The soft face of a gas relief valve has to stay tight for years at 3.5 bar, then open cleanly at 5.8 bar.

1. It fills a round metal pocket, 7 mm across and 1.5 mm deep, and must not come out when gas rushes past.
2. It closes a 5.5 mm hole with a plain edge, on the same axis. When shut, the pocket's mouth stands between 0.2 and 0.5 mm above the hole's face.
3. A spring holds it down with 13.8 N at all times.
4. The holder may sit up to 0.1 mm off centre and tilt by about a degree; it must still seal.
5. Gas: dry argon or CO2, at room temperature.
6. Quantity: 50,000 a year.

Nitrile rubber suits the dry gas and gives way enough to forgive a holder that sits slightly askew. The pad is pressed and cured in its primed pocket, so the bond holds it over the whole back and side, and no lip or washer stands in the gas stream.

Its face is a shallow cone, from 7 mm at the pocket's mouth to a flat 4 mm tip, 0.75 mm proud. It meets the 5.5 mm edge halfway, which puts the mouth 0.375 mm above the hole's face. The slope is 1 in 2: with the pad 0.1 mm off centre, the rubber has to take up only 0.05 mm of height on either side. A 45 degree cone would double that.

At 3.5 bar the gas takes 8.3 N of the spring's 13.8. The 5.5 N left still press the edge with 0.3 N per millimetre. The mould shuts on the metal round the pocket's mouth, so flash stays away from the sealing line.

The part in FreeCAD (millimetres):

```python
"""Relief pad. A rubber cone, cured into the poppet's pocket."""

import FreeCAD as App
import Part
from FreeCAD import Vector

DISC_D, DISC_TIP, DISC_H, DISC_SLOPE = 7, 4, 1.5, 0.5  # the rubber pad

tip_z = -(DISC_D - DISC_TIP) / 2 * DISC_SLOPE

cone = Part.makeCone(DISC_TIP / 2, DISC_D / 2, -tip_z, Vector(0, 0, tip_z))
disc = Part.makeCylinder(DISC_D / 2, DISC_H)
pad = cone.fuse(disc).removeSplitter()

result = pad
Part.show(result)
```
